In a fast needle drive, a linear motor's rod pushes a small load cell up and down. This part joins the two.

- Above: the rod, 4 mm in diameter, ends in a flat shoulder with an M2 stud 3.5 mm long.
- Below: the load cell has a flat seat 5.5 mm in diameter, with an M3 thread 5 mm deep.
- The two seats are 9 mm apart and on one axis.
- Peak motor force 2.7 N either way; acceleration 30 m/s².
- The motor gives only 1 N continuously and moves about 31 g in all, so this part should stay under 1 g.
- It must not work loose, and is not undone in normal service.
- Five a year, used indoors.

Force hardly matters here: 2.7 N on the thinnest section, 2.2 mm across, is 0.7 MPa. Mass and alignment matter. I turn it from 6061, where the 5 mm body weighs about 0.5 g; in steel it would be 1.5 g and over the limit.

The body is 9 mm long, to fill the gap between the seats, and its diameter stays inside the cell's 5.5 mm seat. The lower end is an M3 stud 4.3 mm long, short of the bottom of the 5 mm thread. Its first 1.3 mm is relieved to 2.2 mm, so that the body's face pulls up flat on the cell.

The upper end is tapped M2, 4.5 mm deep, which leaves 1 mm beyond the rod's stud. More than 3 mm of solid metal remains between hole and stud. Thread lock secures the joint.

The model, in FreeCAD:

```python
"""Rod coupling. Takes the rod's M2 stud above, and screws into the load cell below."""

from math import radians, tan

import FreeCAD as App
import Part
from FreeCAD import Vector

THREAD = {1.6: (0.35, 1.25, 1.8, 3.4, 3, 1.5), 2: (0.4, 1.6, 2.4, 4.3, 3.8, 1.5), 2.2: (0.8, 1.7, 2.6, 4.8, 4.2, 0), 2.5: (0.45, 2.05, 2.9, 5, 4.5, 2),
          3: (0.5, 2.5, 3.4, 6, 5.5, 2.5), 4: (0.7, 3.3, 4.5, 7.5, 7, 3), 5: (0.8, 4.2, 5.5, 9, 8.5, 4), 6: (1, 5, 6.6, 11, 10, 5), 8: (1.25, 6.8, 9, 15, 13, 6)}
DRILL_POINT = 140
NEEDLE_ROD_Z = (297.5, 375)
LOAD_CELL = (6.7, 16.5, 19)
LOAD_CELL_Z = 269.5
CHUCK_D = 5
STUD = (4.3, 1.3)
ROD_COUPLING_TAP = 4.5


def rod(d, span):
    """A cylinder."""
    return Part.makeCylinder(d / 2, span[1] - span[0], Vector(0, 0, span[0]))


def drill_end(d, z):
    depth = d / 2 / tan(radians(DRILL_POINT / 2))
    return Part.makeCone(0, d / 2, depth, Vector(0, 0, z - depth))


def tapped_hole(d, top, depth):
    pitch, core = THREAD[d][:2]
    end = top - depth
    core_end = end - 2 * pitch
    return rod(d, (end, top)).multiFuse([rod(core, (core_end, end)), drill_end(core, core_end)])


ROD_COUPLING_L = NEEDLE_ROD_Z[0] - LOAD_CELL_Z - LOAD_CELL[2]


def stud():
    """An M3 stud with its relief, on the face z = 0; it goes in with thread lock."""
    length, relief = STUD
    tip = Part.makeCone(2.4 / 2, 3 / 2, 0.3, Vector(0, 0, -length))
    return tip.multiFuse([rod(3, (0.3 - length, -relief)), rod(2.2, (-relief, 0))])


part = rod(CHUCK_D, (0, ROD_COUPLING_L))
part = part.fuse(stud()).removeSplitter()
part = part.cut(tapped_hole(2, ROD_COUPLING_L, ROD_COUPLING_TAP))

result = part.removeSplitter()
Part.show(result)
```
